Six of these hold up the lowest goods shelf of an indoor robot, above its electronics.

What the post meets, with the datum on the floor plate at the post's axis:

- Below, a 4 mm floor plate with a 4.5 mm hole; an M4 × 10 screw comes up through it.
- Above, the shelf's underside at 165 mm. The shelf is 3 mm thick, and a countersunk M4 × 10 screw comes down through it.

Loads on one post: 100 N down, when goods stand right over it, and 60 N sideways at the top, because the shelf also steadies the robot's column. It must not wobble on its ends.

Boards and leads stand close by, so keep within 10 mm of the axis. Over the top 6 mm keep inside 7 mm, for there the rubber seal under the shelf's edge runs past. The box is dry. With six in each robot, 3,000 are needed a year.

Sideways load sets the diameter here; 100 N down is nothing for a short post. Clamped at both ends, the post bends with 60 N × 165 / 2 = 5.0 N·m. At 12 mm diameter, with the M4 bore taken off, the section has 168 mm³, so the stress is 30 MPa.

The end faces matter more. To keep them from rocking on their edge, a screw must clamp with 5,000 / 5.5 = 910 N, taken at the chamfer's inner edge, which an M4 screw gives. A thinner post would need more clamping and rock sooner.

It is turned from 12 mm bar of aluminium 6061-T6, so only the ends are worked: faced to 165 mm, chamfered 0.5 mm and tapped. Both ends have the same M4 thread, 11 mm deep, so the post fits either way up. The screws reach in by 6 mm from below and 7 mm from above, and cannot bottom.

The part in build123d (millimetres):

```python
"""Box post."""

import math
from build123d import *

PITCH = {2: 0.4, 3: 0.5, 4: 0.7, 5: 0.8, 6: 1, 8: 1.25, 10: 1.5, 12: 1.75}
BOX_Z = 228
RIM_Z = 410
FLOOR_T = 4
FLOOR_TOP = BOX_Z + FLOOR_T
RIM_UP = 10
SHELF_T = 3
BOX_POST_D, BOX_POST_THREAD = 12, 11
MID_TRAY = (675, -123)
TOP_TRAY = (991, -101)
UP, DOWN = (Align.CENTER, Align.CENTER, Align.MIN), (Align.CENTER, Align.CENTER, Align.MAX)


def tan(degrees):
    return math.tan(math.radians(degrees))


SHELF_UNDER = [rim - RIM_UP - SHELF_T for rim in (RIM_Z, MID_TRAY[0], TOP_TRAY[0])]


def drilled(d, depth):
    """A blind hole down from z = 0, with the drill's point."""
    with BuildPart() as hole:
        Cylinder(d / 2, depth, align=DOWN)
        with Locations((0, 0, -depth)):
            Cone(0, d / 2, d / 2 / tan(59), align=DOWN)
    return hole.part


def tapped(d, length):
    """A blind thread down from z = 0, drilled three pitches deeper."""
    with BuildPart() as hole:
        Cylinder(d / 2, length, align=DOWN)
        add(drilled(round(d - PITCH[d], 1), length + 3 * PITCH[d]))
    return hole.part


d = BOX_POST_D
length = SHELF_UNDER[0] - FLOOR_TOP
thread = 4
depth = BOX_POST_THREAD

with BuildPart() as bar:
    Cylinder(d / 2, length, align=UP)
    chamfer(bar.edges().filter_by(GeomType.CIRCLE), 0.5)
    with Locations(Plane((0, 0, 0), z_dir=(0, 0, -1)), Plane.XY.offset(length)):
        add(tapped(thread, depth), mode=Mode.SUBTRACT)

result = bar.part
```
